A wasabi nozzle in front of a machine's cover is set higher or lower by hand. Design the arm that carries it from a post behind the cover. Datum: the lower guide screw with the arm at mid-travel; measure forward and up.

Two M4 shoulder screws, at height 0 and 85, join the arm to the post's slot, with a nut each on the arm's far side, and their springs hold it by friction. The arm moves 28 mm up and down. It leaves through a slot in the cover 8 mm wide, from height −41 to 41. The cover's inside is 16 mm ahead of the screws. Outside, a bracket 16 mm high is held against the arm's side by an M4 thumb screw, 63 mm forward and 10 mm down. The nozzle hangs 85 mm forward and 38 mm to the left of the arm.

Fingers push on the nozzle with up to 20 N from any side. Wiped daily; 500 a year.

All connections lie in one upright plane, so a flat L of 4 mm 304 is enough. It is laser-cut and passes the 8 mm slot with 4 mm to spare in all.

The upright is 16 mm wide and stays 8 mm behind the cover. The guide screws are as far apart as the nozzle is forward, 85 mm, so a push up or down on the nozzle loads each screw sideways no more than the push itself, and the arm does not jam.

The forward bar is 20 mm high. With 28 mm of travel each way it sweeps 76 mm and leaves 3 mm at each end of the 82 mm slot. A 20 N sideways push bends it to about 29 MPa, and a downward one to 6 MPa, with some 8 MPa of twist.

At the tip the bar drops 8 mm, which puts metal round the M4 thread and backs the full height of the bracket. The screw holes are finished in a jig.

The model, in build123d:

```python
"""Nozzle arm."""

from functools import cache
from build123d import *

PLATE_T = 4
CLAMP_Z = 195
CLAMP_H = 16
BRACKET_SCREW_Y = -8
NOZZLE_ARM_Z = 205
NOZZLE_SLOT_Y = 55
NOZZLE_GUIDES = (NOZZLE_ARM_Z, NOZZLE_ARM_Z + 85)


def at_z(z):
    return Plane.XY.offset(z)


def outline(points, plane=Plane.XY):
    """A closed polygon; a third number rounds that corner."""
    with BuildSketch(plane) as sketch:
        with BuildLine():
            Polyline(*[p[:2] for p in points], close=True)
        make_face()
        for p in points:
            if len(p) > 2 and p[2]:
                fillet(sketch.vertices().sort_by_distance((p[0], p[1], 0))[0], p[2])
    return sketch.sketch


def discs(points, d, plane=Plane.XY):
    with BuildSketch(plane) as sketch:
        with Locations(*points):
            Circle(d / 2)
    return sketch.sketch


def raise_from(sketch, plane, amount, mode=Mode.ADD):
    """Extrudes a sketch that was drawn on XY from that plane, along its normal."""
    extrude(plane * sketch, amount, dir=plane.z_dir, mode=mode)


def sink(sketch, plane, depth):
    """Cuts a sketch that was drawn on XY into the face at that plane."""
    raise_from(sketch, plane, -depth, Mode.SUBTRACT)


def turn(profile, mode=Mode.ADD, at=Location()):
    """Revolves a list of (radius, z) about the z axis of a location."""
    revolve(at * outline(profile, Plane.XZ), Axis.Z.located(at), mode=mode)


def drill(points, d, plane, depth, point=False):
    """Holes into the face at that plane; with point, they end in the drill's cone."""
    if not point:
        return sink(discs(points, d), plane, depth)
    for p in points:
        turn([(0, 0), (d / 2, 0), (d / 2, -depth), (0, -depth - 0.3 * d)], Mode.SUBTRACT, plane.location * Pos(*p))


@cache
def make_nozzle_arm():
    """Lies flat: x points to the rear and y up, and the lower guide screw is at x = 55, y = 205. Its upright stands behind the cover."""
    z, foot, tip, top = NOZZLE_ARM_Z, CLAMP_Z - CLAMP_H / 2, BRACKET_SCREW_Y - 9, NOZZLE_GUIDES[1] + 8
    front, tail = NOZZLE_SLOT_Y - 8, NOZZLE_SLOT_Y + 8
    with BuildPart() as arm:
        raise_from(outline([(tail, z - 10, 3), (tail, top, 3), (front, top, 3), (front, z + 10, 3), (tip + 8, z + 10, 6), (tip, z, 2), (tip, foot, 2), (4, foot, 3), (14, z - 10, 3)]), Plane.XY, PLATE_T)
        drill([(BRACKET_SCREW_Y, CLAMP_Z)], 4, at_z(PLATE_T), PLATE_T)
        drill([(NOZZLE_SLOT_Y, guide) for guide in NOZZLE_GUIDES], 4.1, at_z(PLATE_T), PLATE_T)
    return arm.part


result = make_nozzle_arm()
```
